The gas manifold of a laboratory tube furnace is a stainless 316 tube, 20 mm outside with a 14 mm bore, and both of its open ends must be closed for good. Measured from the end face, the nearest side port begins 16 mm in and must stay open. The manifold holds nitrogen, argon or forming gas at room temperature and up to 0.2 bar gauge, and it is also pumped down to 0.1 mbar, so that 1 bar then presses from outside; 120 caps are needed a year.

An end that is never opened needs no seal or thread, so I weld the cap on. It is turned from 316, the tube's own steel, and passivated after welding.

The disc is 20 mm across, flush with the tube, and 3 mm thick. That equals the tube's wall, so both edges of the seam melt alike. A spigot of 13.6 mm centres the cap in the 14 mm bore with 0.2 mm of play all round, and its 0.5 mm chamfer leads it in. At 2 mm long it stops 14 mm short of the nearest port.

Pressure decides nothing here. Taken as a 3 mm plate held only at its rim, the disc sees 1.24 × 0.1 × (10/3)² = 1.4 MPa under vacuum.

The part in CadQuery (millimetres):

```python
"""Manifold cap."""

import cadquery as cq

EDGE = 0.5  # chamfer of turned edges
MANIFOLD_D = 20
MANIFOLD_WALL = 3
MANIFOLD_BORE = MANIFOLD_D - 2 * MANIFOLD_WALL

MANIFOLD_SPIGOT = [(MANIFOLD_BORE / 2 - 0.2 - EDGE, -2), (MANIFOLD_BORE / 2 - 0.2, EDGE - 2), (MANIFOLD_BORE / 2 - 0.2, 0), (MANIFOLD_D / 2, 0)]

# Half section (r, z) of a round piece.
cap = (
    cq.Workplane("XZ")
    .polyline([(0, MANIFOLD_SPIGOT[0][1]), *MANIFOLD_SPIGOT, (MANIFOLD_D / 2, MANIFOLD_WALL), (0, MANIFOLD_WALL)])
    .close()
    .revolve(360, (0, 0), (0, 1))
)

result = cap
```
